Pupils hold a key tag up to a reader beside the road of a toy car park. This part keeps the reader's circuit board upright.

The board is 24 x 46 mm and stands on end against one face. It has two M3 holes, 16 apart and 13 above the deck, and covers the height from 1 to 47. Solder pins stand 1.8 mm off its back around 9.5 up, in a patch 10 wide. From 16 to 47 up, a band 14 wide behind the board must stay open.

The deck is 3 mm thick, with a slot of 12 x 3 under the middle of the part. Below it there is room for the kit's common peg, 8 wide and 3 thick, to lie against the deck's underside. Tags get pressed against the board now and then. 3,000 a year, for indoor use.

The board needs a frame more than a wall. A piece of 3 mm plywood, 24 wide like the board and 50 high, leaves 3 mm above it. The laser cuts the frame and its openings together.

One window of 14 x 31 keeps the band behind the board open, with 5 mm of wood at each side and 3 at the top. A smaller one, 10 wide and 6 high, clears the socket's pins, so the board lies flat. Two 3.2 mm holes take its screws.

Tags push the plate over its thin side, where a plain pressed tab would work loose. So the foot has a tab 12.04 wide that passes the deck and ends 5.5 mm below it, with an 8 x 3 window for the peg. The peg keeps the plate's lower edge down on the deck, and comes out again by hand.

CAD program (CadQuery, mm):

```python
"""Reader plate, drawn lying flat: y counts up from the deck's top, and the board goes on the face at z = T."""

import cadquery as cq

T = 3.0  # set to the measured thickness of each batch of sheet
GRIP = 0.04  # a tab or peg is so much longer than its slot, so that a thumb seats it
LOCK_TAB, LOCK_LENGTH = 12, 8.5  # a tab that takes a peg
PEG_SHANK = 8
M3_HOLE = 3.2
READER_PLATE, READER_HEIGHT = (24, 50), 13
MODULE_HOLES = 16
MODULE_LONG = 34
PIN_WINDOW = (6, 10)
PIN_WINDOW_X = -4.4
SHORT_RELIEF = (3, 19)
RELIEF_WIDTH = 14


def lock_tab():
    """A tab that hangs from y = 0, passes a deck and takes a peg behind it."""
    peg_slot = cq.Workplane("XY", origin=(0, -1.5 * T, 0)).rect(PEG_SHANK, T).extrude(T)
    return (
        cq.Workplane("XY", origin=(0, -LOCK_LENGTH, 0))
        .box(LOCK_TAB + GRIP, LOCK_LENGTH, T, centered=(True, False, False))
        .edges("|Z and <Y")
        .fillet(1)
        .cut(peg_slot)
    )


def module_seat(at, relief):
    """Two screw holes, and the windows that clear a module's soldered leads."""
    x, y, turn = at
    return (
        cq.Workplane("XY", origin=(x, y, 0))
        .transformed(rotate=(0, 0, turn))
        .pushPoints([(0, -MODULE_HOLES / 2), (0, MODULE_HOLES / 2)])
        .circle(M3_HOLE / 2)
        .pushPoints([(PIN_WINDOW_X, 0)])
        .rect(*PIN_WINDOW)
        .pushPoints([(sum(relief) / 2, 0)])
        .rect(relief[1] - relief[0], RELIEF_WIDTH)
        .extrude(T)
    )


plate = (
    cq.Workplane("XY")
    .box(*READER_PLATE, T, centered=(True, False, False))
    .edges("|Z")
    .fillet(2)
    .union(lock_tab())
    .cut(module_seat((0, READER_HEIGHT, 90), (SHORT_RELIEF[0], MODULE_LONG)))
)

result = plate
```
